Two of a quadcopter's four motors turn clockwise seen from above, and this is their propeller; 4,000 a year. It sits on a 15 mm flange with a 5 mm stud that stands 10 mm up, and an M5 nut with a 10.6 mm flange clamps it. The nut needs about one diameter of stud. The motor gives 33 mN·m continuously, and we want 3.5 N of thrust at about 20,000 rpm. The nearest fixed part at its height, a column, is 73.2 mm from the axis, and the next propeller's axis is 162 mm away. Blades strike grass and gates, so they should be cheap and tough. A pilot must be able to tell at a glance which way it turns.

Thousands of cheap, tough blades call for moulding, in PA6. The diameter is 127 mm, which leaves 9.7 mm to the column. The pitch is 76 mm, so at 20,000 rpm the air it works in can move at up to 25 m/s. Thrust and torque are still to be measured.

The hub is 13 mm across and 5 high, with a 5.1 mm bore, so 5 mm of stud remains for the nut. At full pitch the root would stand at 60 degrees and rise 6.1 mm, more than the hub's height. The blade therefore starts flat at the hub and reaches full pitch by 20 mm radius.

The chord is widest, 13.3 mm, at 30 mm radius. Thickness falls from 2.6 mm at the root to 0.8 at the tip, with a round nose and a 0.25 mm tail that the mould can fill. The blade beyond 13 mm radius, about 0.69 g centred 34.6 mm out, pulls with some 105 N at speed, or 7 MPa at that section. An arrow on the upper face of both blades shows the direction: 8 mm long, raised 0.3 mm, at 30 mm radius, pointing to the round nose. In the hub's top it would lie 3.3 to 5.7 mm from the axis, and the nut's flange reaches 5.3 mm: on the motor all but a 0.4 mm corner would be hidden and the pilot couldn't read it.

The model, in CadQuery:

```python
"""Propeller left. For the clockwise motors."""

from math import atan2, cos, pi, radians, sin
import cadquery as cq

PROP_D, PROP_PITCH, PROP_HUB_D, PROP_HUB_H, PROP_BORE = 127, 76, 13, 5, 5.1  # leaves the nut one diameter of the M5 stud
BLADE = [(4, 7, 2.6), (7, 7, 2.6), (13, 8, 2.2), (20, 10, 1.8), (30, 13.3, 1.5), (42, 12.5, 1.2), (54, 10.5, 0.95), (60, 9, 0.85), (PROP_D / 2, 8, 0.8)]  # radius, chord, thickness
BLADE_Z, BLADE_TAIL, CAMBER, ROOT_TWIST = 3, 0.25, 0.035, 4  # the root turns up to the pitch by so many degrees a mm
AEROFOIL = [(0.015, 0.34), (0.06, 0.64), (0.15, 0.89), (0.35, 1), (0.6, 0.95), (0.8, 0.7), (0.92, 0.36), (1, 0)]  # a round nose and a NACA 16 tail: share of the chord, share of the thickness
ARROW_R, ARROW_H = 30, 0.3  # raised on the upper face of both blades, where the nut doesn't hide it
ARROW = [(0.75, -4), (0.75, 1), (2, 1), (0, 4), (-2, 1), (-0.75, 1), (-0.75, -4)]  # points to the nose, the way it turns
BLADE_STEPS = [*(-along ** 0.5 for along, _ in reversed(AEROFOIL)), 0, *(along ** 0.5 for along, _ in AEROFOIL)]  # close round the nose


def blade_section(r, chord, thickness):
    """Points (y, z) from the tail over the nose and back, for the blade on +x of an anticlockwise propeller."""
    angle = min(atan2(PROP_PITCH, 2 * pi * r), radians(ROOT_TWIST * max(r - BLADE[1][0], 0)))

    def point(along, share, side):
        half = (share * thickness + along ** 2 * (1 - share) * BLADE_TAIL) / 2
        rise = 4 * CAMBER * chord * along * (1 - along) + side * half
        return (0.5 - along) * chord * cos(angle), BLADE_Z + (0.5 - along) * chord * sin(angle) + rise / cos(angle)

    return [*(point(*row, 1) for row in reversed(AEROFOIL)), point(0, 0, 0), *(point(*row, -1) for row in AEROFOIL)]


def propeller_blade():
    sections = [
        cq.Workplane("YZ", origin=(row[0], 0, 0))
        .spline(blade_section(*row), parameters=BLADE_STEPS)
        .close()
        .val()
        for row in BLADE
    ]
    return cq.Workplane(obj=cq.Solid.makeLoft(sections))


def blade_arrow(blade):
    """A slice of the blade, moved up to stand proud of its upper face."""
    return (
        cq.Workplane("XY", origin=(ARROW_R, 0, 0))
        .polyline(ARROW)
        .close()
        .extrude(2 * PROP_HUB_H)
        .intersect(blade.translate((0, 0, ARROW_H)))
    )


def make_propeller():
    blade = propeller_blade()
    arrow = blade_arrow(blade)
    propeller = (
        cq.Workplane("XY")
        .circle(PROP_HUB_D / 2)
        .circle(PROP_BORE / 2)
        .extrude(PROP_HUB_H)
        .rotate((0, 0, 0), (0, 0, 1), 90)
    )
    for angle in (0, 180):
        for part in (blade, arrow):
            propeller = propeller.union(part.rotate((0, 0, 0), (0, 0, 1), angle))
    return propeller


result = make_propeller().mirror("XZ")
```
